It closes a ball joint from below and hangs the joint under a plate.

Positions from the ball's centre, z up:
- Hardened steel ball, 4 diameter, greased, with 0.02 of play; the cap is its lower bearing. A spring presses it down with 24 N.
- Ball's neck 1.8 diameter, leaning up to 21 degrees. Below it is a collar 3 diameter, over which the cap must slip.
- Sliding seat above the ball, 4.4 diameter, z 1.1 to 2.6.
- Threaded stud from the plate, M5 x 0.5, down to z 2.7.
- Plate's underside at z 5.2; the cap is tightened against it.
- Screws may come through the plate, so stay within 4.3 of the axis.
- 120 a year are needed.

The cap slides on hardened steel under grease, so I choose nickel silver, a softer and unlike metal, and turn it from bar.

Inside, a 60 degree cone carries the ball about 1 mm below its centre. The cone ends at z -1.2 with an opening of 3.28. That lets the 3 mm collar through, holds the 4 mm ball, and allows the neck about 27 degrees.

Above the cone the bore is 4.5 and guides the 4.4 seat. From z 1.9 up it is threaded M5 x 0.5. The plate's stud reaches 2.5 into it, five turns, which is ample for 24 N.

The cap's top face meets the plate, so tightening fixes the cone's height and the spring alone sets the pressure on the ball.

Outside it is a hexagon 7 across flats for a spanner. Its corners lie 4.04 from the axis, clear of the screws, and the wall at the thread is still 1 mm.

CAD program (CadQuery, mm):

```python
"""Socket cap."""

from math import cos, radians, tan
import cadquery as cq

FINE_PITCH = 0.5
BALL_D = 4
BALL_PLAY = 0.02
JOINT_AF, JOINT_THREAD, THREAD_Z = 7, 5, 1.9
CAP_Z, CAP_TOP, CAP_STEP, CAP_CONE = -1.2, 5.2, -0.5, 60  # the cap is tightened against the plate


def cone_radius(z, angle):
    """Radius of a conical seat that touches the ball, at z from the ball's centre toward the apex."""
    return (BALL_D / 2 + BALL_PLAY) / cos(radians(angle / 2)) - z * tan(radians(angle / 2))


seat = (
    cq.Workplane("XZ")
    .polyline([
        (0, CAP_Z),
        (cone_radius(-CAP_Z, CAP_CONE), CAP_Z),
        (cone_radius(-CAP_STEP, CAP_CONE), CAP_STEP),
        (0, CAP_STEP),
    ])
    .close()
    .revolve(360, (0, 0, 0), (0, 1, 0))
)

cap = (
    cq.Workplane("XY", origin=(0, 0, CAP_Z))
    .polygon(6, JOINT_AF / cos(radians(30)))
    .extrude(CAP_TOP - CAP_Z)
    .cut(seat)
    .faces(">Z")
    .workplane(origin=(0, 0, CAP_TOP))
    .cboreHole(JOINT_THREAD - FINE_PITCH, JOINT_THREAD, CAP_TOP - THREAD_Z, CAP_TOP - CAP_STEP)
)

result = cap
```
